Sixty times a year, the motor end of a screw drive's aluminium trough has to be closed, with two cables led out. The trough's end is 128 wide and 66 high, with M4 threads at ±60 from the middle, 8 and 50 above its underside. Two M12 × 1.5 cable glands, each with 8 mm of thread, belong at ±22, 41 high. Over the top lies a cover whose underside is 77 high. It is held here by two M3 screws at ±26, midway through the cap's thickness, and its side lips are 108 apart and hang down to 72. The cap carries only the cover's end and any tug on the cables.

The load is small, so threads set the thickness. In 15 mm plate the M12 × 1.5 glands screw straight into the cap without nuts inside. The cover's M3 threads, 8 mm deep, fit into the top edge with metal on both sides.

I mill it from 6061 plate in two set-ups, and a third taps the edge. It is anodised blue.

The outline follows the trough, 128 mm wide, up to 66 mm. Above that it steps in to 107 mm, which leaves 0.5 mm beside each lip of the cover, and it ends at 77 mm where the cover rests. The inner corners of the step have a 6.5 mm radius, so an ordinary end mill cuts them. That radius runs up to 73.4 mm, so at the lips' lower edges the gap narrows to 0.34 mm, which still clears. Four 4.5 mm holes take the M4 screws.

CAD program (build123d, mm):

```python
"""End cap, drawn lying flat: x runs across from the trough's middle, y up from its underside, and z through the cap's thickness."""

from build123d import *

PITCH = {3: 0.5, 4: 0.7, 5: 0.8, 6: 1.0, 8: 1.25, 12: 1.75}
TAP_DRILL = {3: 2.5, 4: 3.3, 5: 4.2, 6: 5.0, 8: 6.8, 12: 10.2}
CLEARANCE = {3: 3.4, 4: 4.5, 5: 5.5, 6: 6.6, 8: 9.0, 12: 13.5}
UNIT_W, UNIT_H, WALL_H = 128, 80, 66  # the slot between wall and cover is 6 wide, too narrow for a finger
COVER_W = 114
COVER_T = 3
COVER_HOLES = 52
UNDER_COVER = UNIT_H - COVER_T
CAP_T = 15
PORTS = [(s * 60, z) for s in (-1, 1) for z in (8, 50)]
SCREW_Z = 41
GLAND_Y = 22
UP = (0, 0, 1)
RIGHT = (1, 0, 0)
BACK = (0, 1, 0)
BELOW = (Align.CENTER, Align.CENTER, Align.MAX)


def on(x, y, z, way=UP, across=None):
    """A place whose z axis points along way, and its x axis along across."""
    return Location(Plane((x, y, z), x_dir=across or (BACK if way[0] else RIGHT), z_dir=way))


def mirrored(half):
    """A closed outline from its right half."""
    return [*half, *[(-x, y) for x, y in reversed(half) if x]]


def spots(points, z, way=UP):
    """Places at these x, y on the face at z."""
    return [on(x, y, z, way) for x, y in points]


def holes(places, d, depth):
    with Locations(*places):
        Cylinder(d / 2, depth, align=BELOW, mode=Mode.SUBTRACT)


def blind_threads(places, m, depth):
    holes(places, m, depth)
    holes(places, TAP_DRILL[m], depth + 3 * PITCH[m])


def end_outline():
    """As wide as the trough below, and inside the cover's lips above."""
    top = COVER_W / 2 - COVER_T - 0.5
    with BuildSketch() as sketch:
        Polygon(*mirrored([(UNIT_W / 2, 0), (UNIT_W / 2, WALL_H), (top, WALL_H + 2), (top, UNDER_COVER)]), align=None)
        fillet([v for v in sketch.vertices() if v.Y == WALL_H + 2], 6.5)
    return sketch.sketch


def cover_threads(z):
    blind_threads([on(s * COVER_HOLES / 2, UNDER_COVER, z, BACK) for s in (-1, 1)], 3, 8)


with BuildPart() as part:
    extrude(end_outline(), CAP_T)
    holes(spots(PORTS, CAP_T), CLEARANCE[4], CAP_T)
    holes([on(s * GLAND_Y, SCREW_Z, CAP_T) for s in (-1, 1)], 12, CAP_T)  # M12 x 1.5
    cover_threads(CAP_T / 2)

result = part.part
```
